This lid closes the chassis of a jacking robot and keeps dripping oil and coolant off the electrics. Engines pass above it on a lifting deck. The datum is the vehicle's middle, x to the right, y to the rear.

- Body below: 850 x 940 mm, corners of 45 mm radius.
- M5 threads: at x = ±405, y = 0, ±208 and ±400; and at y = ±454, x = ±120 and ±335.
- Moving through it: four 20 mm guide rods at (±212, ±335), two 20 mm jack spindles at (0, ±190.5) and the deck's 28 mm cable tube at (-88, 120). It must touch none of them.
- Rubber rings, 40 mm across, will be glued on round the spindles.
- A grommet with a 32 mm bore, round the cable tube, for a 40 mm hole at (-88, 120); an antenna for a 22.3 mm hole at (100, 345).
- It bears no load but a hand. 40 a year.

One flat sheet without a seam is the surest lid, so nothing is folded: the body's own flanges carry the edges. It is 2 mm DC01, laser-cut in one go with all its holes and powder coated. It weighs about 12.5 kg, which one person can lift off once the deck and the spindles' heads are away.

The outline follows the body, 850 x 940 mm with 45 mm corners. Eighteen screws, at most 240 mm apart along an edge, hold it down.

The rods pass through 23 mm holes with 1.5 mm of room all round. The spindles get 25 mm holes and 2.5 mm, because the rubber rings close that gap. A ring overlaps the sheet by 7.5 mm, enough for the glue. The cable tube has 2 mm of room all round in the grommet. A further 6 mm hole near the front left corner takes a plug.

CAD program (CadQuery, mm):

```python
"""Top cover."""

import cadquery as cq

CLEAR = {3: 3.4, 4: 4.5, 5: 5.5, 6: 6.6, 8: 9, 10: 11, 12: 13.5}  # ISO 273 medium
PANEL_HOLE = 22.3  # IEC 60947-5-1 buttons and lamps
BODY_X, BODY_Y, BODY_R = 425, 470, 45
SKIN = 2
COVER_SIDE_X, COVER_SIDE_YS = 405, (-400, -208, 0, 208, 400)
COVER_END_Y, COVER_END_XS = 454, (-335, -120, 120, 335)
COVER_PLUG, PLUG_HOLE = (-311, -423), 6
TOP_ANTENNA = (100, 345)
ROD_X, ROD_Y, ROD_D = 212, 335, 20
JACK_Y = 190.5
LOOM = (-88, 120)
GROMMET_HOLE = 40


def holes(d, points):
    return cq.Workplane("XY").pushPoints(points).circle(d / 2).extrude(SKIN)


def quartered(x, y):
    return [(x, y), (-x, -y), (-x, y), (x, -y)]


COVER_SIDE_SCREWS = [(s * COVER_SIDE_X, y) for s in (1, -1) for y in COVER_SIDE_YS]
COVER_END_SCREWS = [(x, s * COVER_END_Y) for s in (1, -1) for x in COVER_END_XS]

cover = (
    cq.Workplane("XY")
    .rect(2 * BODY_X, 2 * BODY_Y)
    .extrude(SKIN)
    .edges("|Z")
    .fillet(BODY_R)
    .cut(holes(ROD_D + 3, quartered(ROD_X, ROD_Y)))
    .cut(holes(ROD_D + 5, [(0, -JACK_Y), (0, JACK_Y)]))
    .cut(holes(GROMMET_HOLE, [LOOM]))
    .cut(holes(PANEL_HOLE, [TOP_ANTENNA]))
    .cut(holes(PLUG_HOLE, [COVER_PLUG]))
    .cut(holes(CLEAR[5], COVER_SIDE_SCREWS + COVER_END_SCREWS))
)

result = cover
```
